A burette's glass cylinder needs a seat that a user can unload by hand. Heights are in mm from the drive plate's top face, on the cylinder's axis.

- Plate: 6 thick, with an 18 hole on the axis. M4 x 16 countersunk screws come up at x ±16.
- Piston rod: 8 across, with a lip seal 8 x 14 x 4.
- Cylinder: foot at 19, flange 28 across and 4.5 thick, bore 16. The piston comes down level with the foot.
- Above the flange: a soft washer, then a steel washer with its underside at 24.7. Its two tabs, 5.6 wide and 36 across the tips, must stop it turning.
- Lock ring: thread 46 x 2, foot at 12.5, roof at 27.2. It takes up to 2 N m.
- Deck opening: 48 across. A rubber apron grips the seat from 10 to 11.5.

Dosing lifts the cylinder with 90 N. Titrant that passes the piston must come out above the apron, never into the drive. We build 1,000 a year.

Cylinder, rod seal and plate share one axis here, so their bores and the spigot are turned. I use acetal: it takes a clean thread and is soft enough for the glass flange to stand on directly.

A 17.94 mm spigot centres the seat in the plate. The flange lies in a 28.5 mm recess.

The rod seal's pocket ends at 12 mm, and over it is an 18 mm sump. Leaked titrant gathers there and leaves by a 3 mm hole whose lower edge is at 12.2 mm, above the apron. The hole passes just under the thread, which starts at 15.5 mm.

Two slots, 6 mm wide, hold the washer's tabs. Their floor is 1 mm below the washer, so the tabs don't bottom before the soft washer is squeezed. The rim stops 0.5 mm under the ring's roof, so the ring clamps the glass and not the seat.

Each M4 thread is 11.5 mm deep, and the screw uses 10 mm. At 45 N each that is 45 / (π x 4 x 10), about 0.4 MPa of shear.

The part in build123d (millimetres):

```python
"""Cylinder seat. What passes the piston gathers over the rod seal, and weeps out on to the apron."""

from build123d import *

CUT = Mode.SUBTRACT
STROKE = 50
OVERRUN = 2
PLATE_T = 6
HUB_Z = 39
HUB_H = 15
NUT_FLANGE = 3
CARRIAGE_T = 12
CARRIAGE_LOW = HUB_Z + HUB_H + NUT_FLANGE
TOP_Z = CARRIAGE_LOW + STROKE + 2 * OVERRUN + CARRIAGE_T
SEAT_SCREW_X = 16
SEAT_SPIGOT = 18
RING_THREAD = 46
CYLINDER_Z = 148
SUMP_Z = 141
SEAT_TOP = 155.7


def spun(skin):
    """A round body from the (r, z) corners of its skin, bottom to top; a third number rounds a corner."""
    corners = [(0, skin[0][1])] * bool(skin[0][0]) + [c[:2] for c in skin] + [(0, skin[-1][1])] * bool(skin[-1][0])
    with BuildPart() as body:
        with BuildSketch(Plane.XZ) as section:
            Polygon(*corners, align=None)
            for r, z, radius in (c for c in skin if len(c) == 3):
                fillet(section.vertices().sort_by_distance((r, z, 0))[0], radius)
        revolve(axis=Axis.Z)
    return body.part


def hollow(outer, *rooms):
    with BuildPart() as body:
        add(spun(outer))
        for room in rooms:
            add(spun(room), mode=CUT)
    return body.part


def rod(d, z0, z1, x=0, y=0):
    return Pos(x, y, min(z0, z1)) * Solid.make_cylinder(d / 2, abs(z1 - z0))


def slab(x0, x1, y0, y1, z0, z1):
    return Pos(x0, y0, z0) * Solid.make_box(x1 - x0, y1 - y0, z1 - z0)


FLIP = Rot(180, 0, 0)
TO_REAR = Rot(-90, 0, 0)
SEAT_SCREWS = [(s * SEAT_SCREW_X, 0) for s in (-1, 1)]


def tapped(d, core, thread, deep):
    """A blind tapped or reamed hole from Z = 0 downward, with a flat floor."""
    return spun([(core / 2, -deep), (core / 2, -thread), (d / 2, -thread), (d / 2, 0)])


SEAT_Z = TOP_Z + PLATE_T
SEAT_H, SEAT_FLOOR, SEAT_SUMP, SEAT_THREAD = SEAT_TOP - SEAT_Z, CYLINDER_Z - SEAT_Z, SUMP_Z - SEAT_Z, (15.5, 23)
ROD_SEAL, WEEP_D, TAB_SLOT = (14, 8, 4), 3, (6, 3)
SEAT = [(SEAT_SPIGOT / 2 - 0.5, -3), (SEAT_SPIGOT / 2 - 0.03, -2.5), (SEAT_SPIGOT / 2 - 0.03, 0), (21.5, 0), (21.5, SEAT_THREAD[0]),
        (RING_THREAD / 2, SEAT_THREAD[0]), (RING_THREAD / 2, SEAT_THREAD[1] - 1.4), (21.6, SEAT_THREAD[1]), (18, SEAT_THREAD[1]), (18, SEAT_H)]
SEAT_BORE = [(4.25, -3), (4.25, SEAT_SUMP - ROD_SEAL[2]), (ROD_SEAL[0] / 2, SEAT_SUMP - ROD_SEAL[2]), (ROD_SEAL[0] / 2, SEAT_SUMP), (9, SEAT_SUMP), (9, SEAT_FLOOR),
             (14.25, SEAT_FLOOR), (14.25, SEAT_H)]
SEAT_WEEP = Pos(0, 0, SEAT_SUMP + WEEP_D / 2 + 0.2) * TO_REAR

with BuildPart() as seat:
    add(hollow(SEAT, SEAT_BORE))
    add([Pos(x, y) * FLIP * tapped(4, 3.3, 11.5, 14) for x, y in SEAT_SCREWS], mode=CUT)
    add([SEAT_WEEP * rod(WEEP_D, 0, RING_THREAD), slab(-30, 30, -TAB_SLOT[0] / 2, TAB_SLOT[0] / 2, SEAT_H - TAB_SLOT[1], SEAT_H)], mode=CUT)

result = seat.part
```
